Three M18 proximity sensors look down at the track from our carriage frame, and I want one bracket for all of them: 450 a year.

The bracket goes on the vertical face of a 30 mm beam with an 8 mm T-slot at mid-height, which is the datum. The sensor's axis stands 25 mm out from that face. Two sensors need their lower face 49.6 mm below the datum; the third needs 57.6.

A sensor is 45 mm long and threaded over the 41 mm next to its face. It comes with two nuts, 24 mm across flats and 4 mm thick, and weighs 60 g. Its cable leaves at the top. Expect rain, dust and vibration, and a fitter who resets the height on the roof.

An angle with one bend does this: 2 mm stainless 304, laser cut, folded and passivated, so scratches from the nuts don't rust.

The height of the shelf is what makes one bracket serve all three. Its underside lies 24 mm below the slot. For the lowest sensor the upper nut then ends 39.6 mm from the sensor's face, just inside the 41 mm of thread; a shelf 2 mm higher would run it off the end. The other two sit well within the thread.

The sensor passes through an 18.5 mm hole, 25 mm out, and the shelf runs on to 42 mm so that the nuts bear fully. Two M6 holes stand 36 mm apart on the slot line. Their screw heads lie outside the 18 mm barrel, so a key reaches them with the sensor in place. The upright leg stops 13 mm above the slot, inside the beam's face.

The model, in build123d:

```python
"""Sensor bracket."""

import math
from build123d import *

SIDES = (-1, 1)
X, Y, Z = Vector(1, 0, 0), Vector(0, 1, 0), Vector(0, 0, 1)
CLEAR = {3: 3.4, 4: 4.5, 5: 5.5, 6: 6.6, 8: 9}
SENSOR_D = 18
SENSOR_T = 2
SENSOR_OUT = 25
SENSOR_DROP = 24
SENSOR_HOLES = 36
PLANES = {"x": (Plane.YZ, 1, X), "y": (Plane.XZ, -1, Y), "z": (Plane.XY, 1, Z)}


def outline(points):
    """A polygon through (u, v) or (u, v, corner radius)."""
    spots, corners = [Vector(p[0], p[1]) for p in points], []
    for k, (p, at) in enumerate(zip(points, spots)):
        if len(p) < 3 or not p[2]:
            corners.append((at, None, at))
            continue
        back, on = (spots[k - 1] - at).normalized(), (spots[(k + 1) % len(spots)] - at).normalized()
        half = math.acos(back.dot(on)) / 2
        run, crown = p[2] / math.tan(half), p[2] / math.sin(half) - p[2]
        corners.append((at + back * run, at + (back + on).normalized() * crown, at + on * run))
    edges = []
    for (start, crown, end), (following, _, _) in zip(corners, corners[1:] + corners[:1]):
        if crown is not None:
            edges.append(Edge.make_three_point_arc(start, crown, end))
        if (following - end).length > 1e-6:
            edges.append(Edge.make_line(end, following))
    return Face(Wire(edges))


def disc(d, about=(0, 0)):
    return Face(Wire.make_circle(d / 2, Plane(origin=about)))


def folded(points, t):
    """The section of a folded sheet: points run along one face, the metal lies to their left, inner radius t."""
    spots = [Vector(*p) for p in points]
    ways = [(b - a).normalized() for a, b in zip(spots, spots[1:])]
    this, other = [], []
    for at, before, after in zip(spots, ways[:1] + ways, ways + ways[-1:]):
        turn = before.cross(after).Z
        radii = (0, 0) if abs(turn) < 1e-9 else (2 * t, t) if turn > 0 else (t, 2 * t)
        across = at + Z.cross(before + after) * (t / (1 + before.dot(after)))
        this.append((at.X, at.Y, radii[0]))
        other.append((across.X, across.Y, radii[1]))
    return outline(this + other[::-1])


def slab(axis, sketches, start, end, mode=Mode.ADD):
    """Extrudes sketches along an axis, from start to end. u, v are y, z along x; x, z along y; x, y along z."""
    plane, sign, way = PLANES[axis]
    sketches = sketches if isinstance(sketches, list) else [sketches]
    extrude([plane.offset(sign * min(start, end)) * s for s in sketches], amount=abs(end - start), dir=way, mode=mode)


def cut(axis, sketches, start, end):
    slab(axis, sketches, start, end, Mode.SUBTRACT)


def holes(axis, spots, d, start, end):
    cut(axis, [disc(d, spot) for spot in spots], start, end)


with BuildPart() as p:
    slab("x", folded([(0, 13), (0, -SENSOR_DROP), (SENSOR_OUT + 17, -SENSOR_DROP)], SENSOR_T), -28, 28)
    holes("y", [(s * SENSOR_HOLES / 2, 0) for s in SIDES], CLEAR[6], 0, SENSOR_T)
    holes("z", [(0, SENSOR_OUT)], SENSOR_D + 0.5, -SENSOR_DROP, 0)

result = p.part
```
